Design the cylindrical wall of a crystal-growth reactor: 5e-11 mbar inside, air outside, baked at 150 °C. Four a year.

Heights are from the main flange's sealing face. Angles run anticlockwise from above, with the transfer port at 0°. The wall stands in the flange's 609.6 mm socket on a ledge at 6 mm. A 609.6 mm lid rests on top, its underside at 397 mm; air presses it down with 29 kN.

Port tubes enter radially:

| Tube, mm | Angle / height, mm |
|---|---|
| 254 | 90° / 218 |
| 152.4 | 0° / 143 |
| 101.6 | 172° / 143; -128° / 120 |
| 69.85 | 31° / 110; 52° / 120 |
| 38.1 | -100° / 233; -152° / 145; 127° / 153; 141° / 156; 149° / 282; 144° / 82 |

The electron gun at 52° must face its screen at -128°.

Air pressure tries to buckle this wall, and twelve openings weaken it. It is 4.76 mm thick. Even an endless plain tube of that wall would hold to 193,000 / 3.64 × (4.76 / 302)³ = 0.21 MPa, twice atmosphere. The flange and lid stiffen the short shell further, and the welded port tubes stiffen the holes.  The lid's 29 kN adds only about 3 MPa.

At four a year, 316L sheet is cut, rolled and closed with one seam. The seam goes at -50°, in the wide gap between the transfer port and the port at -100°, so no opening cuts it.

The openings are bored after rolling, so that each points squarely at the axis and the gun and screen bores line up. Each matches its tube's outside diameter. The narrowest strip between two of them, at 127° and 141°, is about 35 mm, which leaves room for both welds.

The shell is 391 mm high, from the flange's ledge to the lid. It is electropolished for vacuum once the vessel is welded.

The part in OpenSCAD (millimetres):

```openscad
// Vessel shell B. Heights are from the floor; the main flange's sealing face lies at MAIN_Z.

$fn = 192;

eps = 1;

AXIS_Z = 1295;                  // axis of the transfer port
CF_TUBE = [[40, 38.1],          // flange size, tube diameter
           [63, 69.85],
           [100, 101.6],
           [160, 152.4],
           [250, 254]];
SOCKET = 6;
VESSEL_R = 304.8;
VESSEL_WALL = 4.76;
LID_Z = 1568;
LID_T = 19.05;
MAIN_Z = 1152;
CRADLE_Z = AXIS_Z - 14;         // where the wafer's holder rests
WAFER_Z = CRADLE_Z - 2;
BEAM_Z = WAFER_Z - 7;
FLUX_Z = WAFER_Z - 17;
DUCT_Z = 1370;

// flange size, azimuth, z
SIDE_PORTS = [
    [40, -100, 1385],           // gauge
    [63, 31, FLUX_Z],           // flux monitor
    [40, -152, 1297],           // analyser
    [100, 172, AXIS_Z],         // window
    [63, 52, BEAM_Z],           // gun
    [100, -128, BEAM_Z],        // screen
    [40, 127, 1305],            // small window
    [40, 141, 1308],            // blank
    [40, 149, 1434],            // blank
    [40, 144, 1234]             // quartz monitor
];

wall_openings = concat([[160, 0, AXIS_Z], [250, 90, DUCT_Z]], SIDE_PORTS);

function tube(size) = lookup(size, CF_TUBE);

// A place on the axis at height z, whose z points outward.
module radial(azimuth, z) {
    translate([0, 0, z])
        rotate([0, 90, azimuth])
            children();
}

module pierced_shell(r, wall, z0, z1, openings) {
    difference() {
        translate([0, 0, z0])
            cylinder(r = r, h = z1 - z0);
        translate([0, 0, z0 - eps])
            cylinder(r = r - wall, h = z1 - z0 + 2 * eps);
        for (port = openings)
            radial(port[1], port[2])
                cylinder(d = tube(port[0]), h = r + 10);
    }
}

pierced_shell(VESSEL_R, VESSEL_WALL, MAIN_Z + SOCKET, LID_Z - LID_T, wall_openings);
```
